- Spacer between a gearmotor and the end wall of a sealed plastic box in a pool robot. The wall leans outward by 0.7° toward the top, but the shaft must leave it level.
- Datum: the shaft axis and the motor's front face, x = 0 toward the wall.
- Motor: 60 mm square face, four M4 screws at (±24, ±24). Its pilot is 16 mm across and 6.5 mm long, and must still enter a bore in the wall.
- Wall: at x = 2.8 on the axis.
- Around it: box floor 48.8 mm below the axis, the cover's rim 52 mm above, side walls 36 mm to each side.
- Stall torque: 6 N m, both ways.
- It must be impossible to fit the wrong way up.
- Dry, warm air. 20,000 a year.

Screwed straight to the leaning wall, the shaft would point 0.7° off, and the motor's pilot would enter its bore askew. A wedge takes out the lean: about 2.5 mm thick at the lower edge and 3.2 mm at the upper edge of the motor's face.

Turned over, the same wedge would double the error. So a tongue 10 mm wide reaches 50.5 mm above the axis. It clears the cover's rim by 1.5 mm, but the floor is only 48.8 mm away on the other side and the side walls are nearer still. The plate goes in one way up only.

The plate is clamped over its whole face. Stall puts 6 / (4 x 0.034) = 44 N on each screw. Glass-filled polypropylene creeps little under that clamping.

The 16.4 mm centre hole lets the pilot through without touching, so the wall's bore alone centres the motor. The moulding parts at its flat face and needs no slides.

The part in build123d (millimetres):

```python
"""Motor plate. A wedge that sets the gearmotor square to its shaft on the leaning end wall. Its tongue lets it into the box one way up only.

Z runs along the shaft toward the wall, and Y points up. The motor's front face, x = 0 in the brief, lies at Z = 134.
"""

import math
from build123d import *

draft = 0.5
pulley_z = 85
box_x = 137.5
box_top = 140
box_draft = 0.7
gear_x = 134
gear_square = 60
gear_holes = 24
gear_pilot_d = 16
tongue_w = 10
tongue_l = 50.5


def four(x, y):
    return [(a * x, b * y) for a in (1, -1) for b in (1, -1)]


def slope(angle):
    return math.tan(math.radians(angle))


def peg(d, root, tip, taper=draft):
    """A round boss or core pin along Z, d across at its tip and wider at its root."""
    base = Plane((0, 0, root), x_dir=(1, 0, 0), z_dir=(0, 0, tip - root))
    if not taper:
        return Solid.make_cylinder(d / 2, abs(tip - root), base)
    return Solid.make_cone(d / 2 + abs(tip - root) * slope(taper), d / 2, abs(tip - root), base)


def block(length, width, root, tip, radius=0, taper=draft):
    """A rib or pocket along Z, of that size at its tip and wider at its root."""
    grow = abs(tip - root) * slope(taper)
    face = Face.make_rect(length + 2 * grow, width + 2 * grow, Plane((0, 0, root), x_dir=(1, 0, 0), z_dir=(0, 0, tip - root)))
    if radius:
        face = face.fillet_2d(radius + grow, face.vertices())
    return Solid.extrude_taper(face, (0, 0, tip - root), taper) if taper else Solid.extrude(face, (0, 0, tip - root))


def put(shape, spots=((0, 0),), plane=Plane.XY):
    """Adds a feature at each spot of a plane."""
    add([plane.location * Pos(*spot) * shape for spot in spots])


def cut(shape, spots=((0, 0),), plane=Plane.XY):
    """Takes a feature away at each spot of a plane."""
    add([plane.location * Pos(*spot) * shape for spot in spots], mode=Mode.SUBTRACT)


def prism(corners, plane, start, end):
    """A polygon on a plane, drawn out along the plane's normal."""
    return Solid.extrude(plane.offset(start) * Face(Wire.make_polygon(corners)), plane.z_dir * (end - start))


half = gear_square / 2
face = lambda y: box_x - (box_top - pulley_z - y) * slope(box_draft)
with BuildPart() as plate:
    put(block(gear_square - 0.3, gear_square - 0.3, gear_x, box_x, 5, 2))
    put(block(tongue_w, tongue_l - half + 2, gear_x, box_x, 0, 2), [(0, (tongue_l + half) / 2 - 1)])
    add(prism([(-half, gear_x), (tongue_l + 1, gear_x), (tongue_l + 1, face(tongue_l + 1)), (-half, face(-half))], Plane.YZ, -half, half),
        mode=Mode.INTERSECT)
    cut(peg(4.3, box_x, gear_x), four(gear_holes, gear_holes))
    cut(peg(gear_pilot_d + 0.4, box_x, gear_x))

result = plate.part
```
